At the foot of a cartridge holder, a ring is wanted that joins the barrel to the stirrup which carries the cartridge. Zero is the barrel's lower end; plus is up.

- Barrel: 48 outside, 43.6 bore, M48 × 1 outside thread from 0.7 to 14.
- Cartridge: 43 across, slides down through barrel and ring.
- Stirrup: two flat steel ties, 2 thick, front and rear, with inner faces 55 apart. Each has a 4.2 eye at -16 for an M4 × 6 screw.
- Clamp on the barrel: underside at 15.

Air pressure in the cartridge pulls the stirrup down with up to 893 N. The ring stays on the barrel for good and is tightened with an open spanner. Nothing may scratch the cartridge. Make 200 a year.

Thread, bore and outside all share one axis, so the collar is turned from 6061-T6. It is 37 high, from -23 to 14, which leaves 1 mm under the clamp.

The barrel screws in until its end meets a ledge. Below that the bore is 44, so a 43 mm cartridge passes freely. The thread is 9 mm long, with a 3 mm relief at its root.

The lower part is 55 across, where the ties lie. Its wall is 5.5 thick, and the tie screws enter 4 mm, so they end 1.5 short of the bore. Each takes 447 N: 447 / (4 × 4) = 28 MPa on the side of the hole, since the tie pulls across the screw.

Above, the outside tapers to 49.8. At the relief the wall is still 2.3 mm, and 893 N over about 370 mm² is 2.4 MPa.

Two flats, 50 apart and 11 high, take the spanner, to the left and right, clear of the ties. Standard open spanners come in 50 and 55. With flats 53 apart, the smaller would be 3 mm too narrow, and the larger would slip round the 55 mm collar. At 50 apart there is still 3 mm of wall.

The part in CadQuery (millimetres):

```python
"""Collar. Its foot is at z = 0 here; the barrel's lower end, the brief's zero, is at z = 23.
BARREL_Z, COLLAR_Z and TIE_Z are heights over a common zero, 32 below the foot."""

import cadquery as cq

LEAD_IN = 0.5
BARREL_D = 48
BARREL_Z = 55
MOUTH_PLAY, BORE_RELIEF = 0.2, (0.4, 3)  # the mouth and the thread's relief are so much over the thread's diameter; the relief's width
COLLAR_Z, COLLAR_D, COLLAR_H, COLLAR_CONE, COLLAR_TOP_D, COLLAR_FLATS = 32, 55, 37, 19.5, 49.8, (50, 11)
COLLAR_BORE, COLLAR_MOUTH = 44, 2
TIE_Z = 39

LEDGE = BARREL_Z - COLLAR_Z
COLLAR_THREAD, COLLAR_LEAD, COLLAR_RELIEF = (LEDGE + BORE_RELIEF[1], COLLAR_H - COLLAR_MOUTH), BARREL_D + MOUTH_PLAY, BARREL_D + BORE_RELIEF[0]
COLLAR_SECTION = [
    (COLLAR_BORE / 2, LEAD_IN),
    (COLLAR_BORE / 2 + LEAD_IN, 0),
    (COLLAR_D / 2 - 1, 0),
    (COLLAR_D / 2, 1),
    (COLLAR_D / 2, COLLAR_CONE),
    (COLLAR_TOP_D / 2, COLLAR_H),
    (COLLAR_LEAD / 2, COLLAR_H),
    (COLLAR_LEAD / 2, COLLAR_THREAD[1]),
    (BARREL_D / 2, COLLAR_THREAD[1]),
    (BARREL_D / 2, COLLAR_THREAD[0]),
    (COLLAR_RELIEF / 2, COLLAR_THREAD[0]),
    (COLLAR_RELIEF / 2, LEDGE),
    (COLLAR_BORE / 2, LEDGE),
]

collar = cq.Workplane("XZ").polyline(COLLAR_SECTION).close().revolve(360, (0, 0, 0), (0, 1, 0))

# flats for a 50 mm open spanner
flats = (
    cq.Workplane("XY")
    .rarray(COLLAR_FLATS[0] + COLLAR_D, 1, 2, 1)
    .rect(COLLAR_D, COLLAR_D)
    .extrude(COLLAR_FLATS[1])
)
tie_hole = cq.Workplane("XZ", origin=(0, 0, TIE_Z - COLLAR_Z)).circle(4 / 2).extrude(COLLAR_D, both=True)

result = collar.cut(flats).cut(tie_hole)
```
